Two gears on the end wall of a meat mixer need a guard that also steadies the outer ends of their shafts. Take the wall's outer face and the lower shaft's axis as datum. The lower gear is 106 mm across; the upper shaft lies 68 mm above. Each shaft runs in a bush held by a sleeve with a 34 mm spigot, whose shoulder must rest 58 mm from the wall and whose outer end stands 68.5 mm from it. Four M6 studs stand on the wall, centred on a point 28 mm above the lower axis: two 74 mm to either side, two 102 mm above and below. A crank arm sweeps past 89.5 mm from the wall. Each bush passes on up to 1.2 kN. Wash water will get in and must get out. 1,500 a year.

The bushes must line up with two bearings already fixed in the wall, so the shafts should place the cover, not the studs. The studs stand loose in 10 × 9 mm slots. The cover slides on to both shafts, finds its place, and is then clamped by its brim.

It is a box 180 × 124 mm and 58 mm deep, with a 22 mm brim. That clears the large gear by 7 mm at the sides and below, and leaves more than 30 mm between its flat face and the crank arm for fingers. Over the lower sleeve, which stands 10.5 mm out of that face, only 21 mm is left, and a finger needs 25 mm to be safe from crushing. The place of the sleeve's outer end is given, so the cover can't mend this. The crank's designer is asked to move the arm out by 5 mm, to 94.5 mm from the wall, by making the crank's hub and the upper shaft's outer end 5 mm longer. That leaves 26 mm over the sleeve, 1 mm of it for tolerances. The cover stays the same.

The material is 2 mm 304 sheet, laser cut and folded, with corners welded shut so that the box is stiff enough to carry the bushes. Two 34.2 mm holes, 68 mm apart, take the sleeves. A 6 mm hole in the lower wall, 12 mm from the brim's face, drains it.

The model, in FreeCAD:

```python
"""Gear cover. A box that carries the outer bushes of both shafts; it stays on when the tub is washed.

The origin lies in the cover's outer face, 58 mm from the wall and 28 mm above the lower shaft's axis.
x points up, z away from the wall.
"""

import math

import FreeCAD as App
import Part
from FreeCAD import Vector

AXIS_Z = 232  # lower shaft's axis above the bench on which the mixer stands
MODULE = 2
PINION_TEETH = 17
WHEEL_TEETH = 51
CENTRES = MODULE * (PINION_TEETH + WHEEL_TEETH) / 2
INPUT_Z = AXIS_Z + CENTRES
COVER_W, COVER_H, COVER_D, COVER_T = 124, 180, 58, 2
COVER_BRIM, BRIM_CORNER = 22, 5
COVER_SEAM, COVER_RELIEF = COVER_T + 0.3, 3 * COVER_T
COVER_Z = AXIS_Z + (COVER_H - COVER_W) / 2  # its middle
BRIM_STUD, BRIM_SLOT_L, BRIM_SLOT_W = 12, 10, 9  # the studs stand this far from the walls, loose in their slots
DRAIN_D, DRAIN_Z = 6, 12  # in the cover's lower wall, from the brim's face
SLEEVE_SPIGOT = 34
SLEEVE_PLACES = [(z - COVER_Z, 0) for z in (INPUT_Z, AXIS_Z)]
WELD_PLAY = 0.2


def bend(start, corner, end):
    """A quarter circle that rounds a square corner."""
    centre = start + end - corner
    middle = centre + (corner - centre) * math.sqrt(0.5)
    return Part.Arc(start, middle, end).toShape()


def folded_sheet(across, along, depth, t, brim):
    """A sheet with its top on z = 0, two edges folded down and out again into a brim."""
    side = across / 2

    def point(x, z):
        return Vector(x, -along / 2, z)

    def line(start, end):
        return Part.LineSegment(start, end).toShape()

    p = [
        point(0, 0),
        point(side - 2 * t, 0),
        point(side, -2 * t),
        point(side, 2 * t - depth),
        point(side + t, t - depth),
        point(side + brim, t - depth),
        point(side + brim, -depth),
        point(side + t, -depth),
        point(side - t, 2 * t - depth),
        point(side - t, -2 * t),
        point(side - 2 * t, -t),
        point(0, -t),
    ]
    profile = Part.Wire([
        line(p[0], p[1]),
        bend(p[1], point(side, 0), p[2]),
        line(p[2], p[3]),
        bend(p[3], point(side, t - depth), p[4]),
        line(p[4], p[5]),
        line(p[5], p[6]),
        line(p[6], p[7]),
        bend(p[7], point(side - t, -depth), p[8]),
        line(p[8], p[9]),
        bend(p[9], point(side - t, -t), p[10]),
        line(p[10], p[11]),
        line(p[11], p[0]),
    ])
    half = Part.Face(profile).extrude(Vector(0, along, 0))
    return half.fuse(half.mirror(Vector(0, 0, 0), Vector(1, 0, 0))).removeSplitter()


def tray(length, width, depth, notch, t, brim):
    """A sheet with its top on z = 0 and four edges folded down, notched at the corners."""
    ends = folded_sheet(length, width - 2 * notch, depth, t, brim)
    sides = folded_sheet(width, length - 2 * notch, depth, t, brim)
    sides.rotate(Vector(0, 0, 0), Vector(0, 0, 1), 90)
    return ends.fuse(sides).removeSplitter()


def slot(length, width, height):
    """An upright slot cutter along x, centred on the origin."""
    s, r = (length - width) / 2, width / 2
    outline = Part.Wire([
        Part.Arc(Vector(s, -r, 0), Vector(s + r, 0, 0), Vector(s, r, 0)).toShape(),
        Part.LineSegment(Vector(s, r, 0), Vector(-s, r, 0)).toShape(),
        Part.Arc(Vector(-s, r, 0), Vector(-s - r, 0, 0), Vector(-s, -r, 0)).toShape(),
        Part.LineSegment(Vector(-s, -r, 0), Vector(s, -r, 0)).toShape(),
    ])
    return Part.Face(outline).extrude(Vector(0, 0, height))


cover = tray(COVER_H, COVER_W, COVER_D, 2 * COVER_T, COVER_T, COVER_BRIM)
brim_x, brim_y = COVER_H / 2 + COVER_BRIM, COVER_W / 2 + COVER_BRIM
brim_corners = [
    e
    for e in cover.Edges
    if abs(e.tangentAt(e.FirstParameter).z) > 0.999
    and (abs(e.CenterOfMass.x) > brim_x - 0.01 or abs(e.CenterOfMass.y) > brim_y - 0.01)
]
cover = cover.makeFillet(BRIM_CORNER, brim_corners)

# the four corners and their reliefs are welded shut; drawn as folded
wall_height = COVER_D - 2 * COVER_RELIEF


def wall_block(length, width):
    """A centred block as high as the welded part of the walls."""
    return Part.makeBox(
        length, width, wall_height, Vector(-length / 2, -width / 2, COVER_RELIEF - COVER_D)
    )


walls = (
    wall_block(COVER_H, COVER_W - 2 * COVER_SEAM)
    .fuse(wall_block(COVER_H - 2 * COVER_SEAM, COVER_W))
    .cut(wall_block(COVER_H - 2 * COVER_T, COVER_W - 2 * COVER_T))
)
cover = cover.fuse(walls).removeSplitter()

cutters = [
    Part.makeCylinder((SLEEVE_SPIGOT + WELD_PLAY) / 2, COVER_T, Vector(x, y, -COVER_T))
    for x, y in SLEEVE_PLACES
]

stud_x, stud_y = COVER_H / 2 + BRIM_STUD, COVER_W / 2 + BRIM_STUD
for x, y, angle in [(stud_x, 0, 0), (-stud_x, 0, 0), (0, stud_y, 90), (0, -stud_y, 90)]:
    stud_slot = slot(BRIM_SLOT_L, BRIM_SLOT_W, COVER_T)
    stud_slot.Placement = App.Placement(
        Vector(x, y, -COVER_D), App.Rotation(Vector(0, 0, 1), angle)
    )
    cutters.append(stud_slot)

cutters.append(
    Part.makeCylinder(
        DRAIN_D / 2, COVER_T, Vector(-COVER_H / 2, 0, DRAIN_Z - COVER_D), Vector(1, 0, 0)
    )
)

for cutter in cutters:
    cover = cover.cut(cutter)

result = cover.removeSplitter()
Part.show(result)
```
